A slope mower is lifted by two eyes on a bridge that spans its body. The bridge is one folded plate, 4 mm thick and 150 mm wide, too weak by itself. This piece stiffens it along its front edge, and another along its rear edge. y runs right from the middle, z up from the ground (mm).

- The plate's outer face runs from y 464, z 633 up to z 752, then slopes to y 345, z 830, and crosses level to the other side. Its inside bend radius is 6.
- Blocks under the eyes, at y ±300, are 138 long and reach from one stiffener to the other.
- Each eye pulls straight up with 3.7 kN, 48 ahead of the middle of the plate's width. The bridge is held at its feet.
- Hood hinges, 16 in diameter, join the outer side at y ±290 to ±315, z 824.
- Cables and switches need the space under the plate's middle.
- 500 a year, outdoors.

The plate needs height, not width. The rib is a flat arch of 6 mm S355, 32 mm deep, set on edge inside the plate. It follows the whole outline down to the feet, with its outer corners rounded to 6 mm to fit the bends. Laser cutting gives the shape in one piece, without joints at the corners.

Between the eyes the bending moment is 3.7 kN × 162 mm = 600 N m. The bare plate has a section modulus of 150 × 4² / 6 = 400 mm³ and would see 1,500 MPa. With two ribs the second moment of area is 109,000 mm⁴, and the ribs' lower edge, 27 mm from the neutral axis, would see about 150 MPa if both shared the pull equally. But the eyes stand 24 mm from the middle of the front rib and 120 mm from that of the rear one, so the front rib takes 120 / 144, or five sixths, of the pull. Its lower edge sees 150 × 2 × 5/6 = 250 MPa. S355 yields at 355 MPa, which leaves a factor of 1.4.

Two 6 mm ribs leave exactly 138 mm between them for the eye blocks, which lead the pull straight into both. The space beneath the arch stays open.

The model, in build123d:

```python
"""Bridge rib. Closes the bridge's front or rear edge."""

import math
from build123d import *

BRIDGE_T = 4
RIB_T = 6
BRIDGE = [(464, 633), (464, 752), (345, 830)]  # outer face, from the foot up


def end_view(x=0):
    """Sketches in y and z."""
    return Plane.YZ.offset(x)


def outline(points, mode=Mode.ADD):
    """A polygon through the points, whichever way round they run."""
    points = list(points)
    area = sum(a[0] * b[1] - a[1] * b[0] for a, b in zip(points, points[1:] + points[:1]))
    return Polygon(*(points if area > 0 else points[::-1]), align=None, mode=mode)


def mirrored(half):
    """The whole outline from its half on the positive side of the first coordinate."""
    return half + [(-a, b) for a, b in half[::-1]]


def round_corners(sketch, points, radius):
    fillet([sketch.vertices().sort_by_distance((*p, 0))[0] for p in points], radius)


def bridge_outline(inset):
    (side, foot), (_, shoulder), (edge, top) = BRIDGE
    slope = math.atan2(top - shoulder, side - edge)
    return [(side - inset, foot), (side - inset, shoulder - inset * math.tan(math.pi / 4 - slope / 2)), (edge - inset * math.tan(slope / 2), top - inset)]


outer = bridge_outline(BRIDGE_T)
with BuildPart() as rib:
    with BuildSketch(end_view()) as face:
        outline(mirrored(outer) + mirrored([(-y, z) for y, z in bridge_outline(36)]))
        round_corners(face, mirrored(outer[1:]), 6)
    extrude(amount=RIB_T / 2, both=True)

result = rib.part
```
